Needed: the hollow mount between a large rubber suction cup and the plate of a fast robot head, where every gram counts. Two M14 × 1 nuts, 5 mm thick, clamp it in a 14.5 mm hole through a plate of up to 6 mm, with 7 N·m at most. The cup has a flat top of 31 mm diameter. From there its bore is 21 mm for 3.5 mm, then 27 mm for 1.3 mm; it pulls with up to 75 N and is changed by hand, without glue. A 6 × 4 mm tube enters at the top through a bought push-in cartridge with a seat of 8.8 mm diameter and 6 mm depth. The cartridge's nose reaches 6.7 mm down, onto a 5.5 × 1.5 O-ring. Make 5,000 a year.

The two ends differ widely: a 14 mm stem above and a bead of 28.2 mm below. Both are round, so the part is turned from one bar of 6061-T6, with a flange of 34 mm between them that backs nearly all of the cup's top. Two milled flats, 30 mm apart, take a spanner.

The cup's neck sits in a groove of 22.2 mm diameter and 3.2 mm length, which stretches it by 6% and squeezes it by 0.3 mm. The bead stands 3 mm proud of the groove, so that 75 N doesn't roll the neck off. A cone from 20.5 mm lets it be worked on by hand.

Such a wide spigot would be heavy if solid round a 4 mm air bore. A drilled hollow of 18.5 mm diameter and 7 mm depth takes out about 6 g and still leaves 0.8 mm of wall at the tip's edge.

The stem's 25.5 mm leave 9.85 mm for the plate between the nuts. Its stepped bore takes the cartridge, the O-ring and the tube in turn.

The model, in FreeCAD:

```python
"""Adapter 40."""

import math

import FreeCAD as App
import Part
from FreeCAD import Vector


class Neck:
    def __init__(self, bore, length, bead_bore, bead_length, roof, stretch, tip, spigot):
        self.bore, self.length = bore, length
        self.bead_bore, self.bead_length = bead_bore, bead_length
        self.roof, self.stretch = roof, stretch
        self.tip, self.spigot = tip, spigot


NECKS = {
    15: Neck(6.7, 2, 8.5, 2.7, None, 0.5, 6.5, 4.5),
    20: Neck(8, 2, 10, 1.5, 1.8, 0.6, 7.5, 5),
    30: Neck(14, 2.5, 17.5, 1.3, 1.4, 0.8, 13.5, 7),
    40: Neck(21, 3.5, 27, 1.3, 1.8, 1.2, 20.5, 10),
    46: Neck(27, 3.5, 33, 1.3, 1.8, 1.4, 26.5, 10),
}
NECK_SQUEEZE = 0.3  # the groove is this much shorter than the neck (9 to 15%), which seals on both faces
BEAD_LAND = 1
BEAD_R = 0.4


class Adapter:
    def __init__(self, thread, pitch, length, relief_d, relief, body, flats, height, edge, bore):
        self.thread, self.pitch, self.length = thread, pitch, length
        self.relief_d, self.relief = relief_d, relief
        self.body, self.flats, self.height = body, flats, height
        self.edge, self.bore = edge, bore


ADAPTERS = {
    15: Adapter(10, 1, 10, 8.5, 2, 16, 14, 8, 0.3, 5),
    20: Adapter(12, 1, 20.5, 10.5, 4, 15, 14, 3, 0.3, 4),
    30: Adapter(16, 1.5, 13, 13.8, 2.5, 24, 21, 10.5, 0.4, 11),
    40: Adapter(14, 1, 25.5, 12.5, 5, 34, 30, 3, 0.5, 4),
    46: Adapter(30, 1.5, 12.5, 27.8, 2.5, 42, 38, 16.5, 0.5, 22),
}
BULKHEAD = (20, 40)
THREAD_LEAD = 0.65  # chamfer at a thread's start, in pitches
EDGE_BREAK, ROOT_R = 0.2, 0.4
INLETS = {40: (18.5, 7)}  # diameter and depth of the drilled hollow in a wide spigot
SOCKET_D, SOCKET_DEPTH, SOCKET_LEAD = 6.2, 15, 0.8
CARTRIDGE_BORE, CARTRIDGE_DEPTH = 8.8, 6  # H7 and free of anodising; it leaves 0.95 under the root of the M12 thread
SEAL_BORE, SEAL_ROOM = 8.4, 2.2  # the tube squeezes the O-ring radially by 20%, and it fills two thirds of this room
BORE_LEAD, LEAD_ANGLE = 0.4, 20
DRILL_POINT = 118
GUIDE_DEPTH = 6.7
SEAL_DEPTH = GUIDE_DEPTH + SEAL_ROOM
LEAD_SLOPE = math.tan(math.radians(LEAD_ANGLE))


def drill_point(diameter):
    return diameter / 2 / math.tan(math.radians(DRILL_POINT / 2))


def fitting_bore():
    """Radius and depth of each corner of a stem's bore: cartridge seat, O-ring seat and the mouth of the tube's socket."""
    seat, seal, socket = CARTRIDGE_BORE / 2, SEAL_BORE / 2, SOCKET_D / 2
    return [(seat + BORE_LEAD * LEAD_SLOPE, 0), (seat, BORE_LEAD), (seat, CARTRIDGE_DEPTH),
            (seal, CARTRIDGE_DEPTH + (seat - seal) / LEAD_SLOPE), (seal, SEAL_DEPTH),
            (socket + SOCKET_LEAD * LEAD_SLOPE, SEAL_DEPTH), (socket, SEAL_DEPTH + SOCKET_LEAD)]


def air_way(size):
    """Half section of an adapter's bore, from the port down to the spigot's tip."""
    a, tip = ADAPTERS[size], -NECKS[size].spigot
    end, r = a.height + a.length, a.bore / 2
    if size in BULKHEAD:
        port = [*fitting_bore(), (SOCKET_D / 2, SOCKET_DEPTH), (r, SOCKET_DEPTH + drill_point(SOCKET_D - a.bore))]
    else:
        port = [(r + EDGE_BREAK, 0), (r, EDGE_BREAK)]
    mouth, hollow = INLETS.get(size, (a.bore, 0))
    inlet = [(mouth / 2 + EDGE_BREAK, 0), (mouth / 2, EDGE_BREAK)]
    if hollow:
        inlet += [(mouth / 2, hollow), (r, hollow + drill_point(mouth - a.bore))]
    return [(x, end - depth) for x, depth in port] + [(x, tip + depth) for x, depth in reversed(inlet)]


def turned(points):
    """Solid of revolution about Z from the (radius, z) corners of its half section."""
    corners = [Vector(x, 0, z) for x, z in points]
    face = Part.Face(Part.makePolygon(corners + corners[:1]))
    return face.revolve(Vector(0, 0, 0), Vector(0, 0, 1), 360)


def rings(shape, radius, z):
    """Circular edges of this radius at height z."""
    return [e for e in shape.Edges if isinstance(e.Curve, Part.Circle)
            and abs(e.Curve.Radius - radius) < 1e-4 and abs(e.Curve.Center.z - z) < 1e-4]


size = 40

a, n = ADAPTERS[size], NECKS[size]
end, lead = a.height + a.length, THREAD_LEAD * a.pitch
groove, bead = (n.bore + n.stretch) / 2, (n.bead_bore + n.stretch) / 2
run_out = a.height + a.relief

# body or flange
part = Part.makeCylinder(a.body / 2, a.height)
part = part.makeChamfer(a.edge, rings(part, a.body / 2, a.height))
part = part.makeChamfer(EDGE_BREAK, rings(part, a.body / 2, 0))

# two spanner flats
part = part.common(Part.makeBox(2 * a.body, a.flats, a.height, Vector(-a.body, -a.flats / 2, 0)))

# thread and its relief
thread = turned([(0, a.height), (a.relief_d / 2, a.height), (a.relief_d / 2, run_out - (a.thread - a.relief_d) / 2),
                 (a.thread / 2, run_out), (a.thread / 2, end - lead), (a.thread / 2 - lead, end), (0, end)])
part = part.fuse(thread).removeSplitter()
part = part.makeFillet(ROOT_R, rings(part, a.relief_d / 2, a.height))

# groove, rounded bead and lead-in cone
spigot = turned([(0, -n.spigot), (n.tip / 2, -n.spigot), (bead, -n.length - BEAD_LAND), (bead, NECK_SQUEEZE - n.length),
                 (groove, NECK_SQUEEZE - n.length), (groove, 0), (0, 0)])
spigot = spigot.makeFillet(BEAD_R, rings(spigot, bead, -n.length - BEAD_LAND)
                           + rings(spigot, bead, NECK_SQUEEZE - n.length))
part = part.fuse(spigot).removeSplitter()

part = part.cut(turned([(0, end), (0, -n.spigot), *reversed(air_way(size))]))

result = part.removeSplitter()
Part.show(result)
```
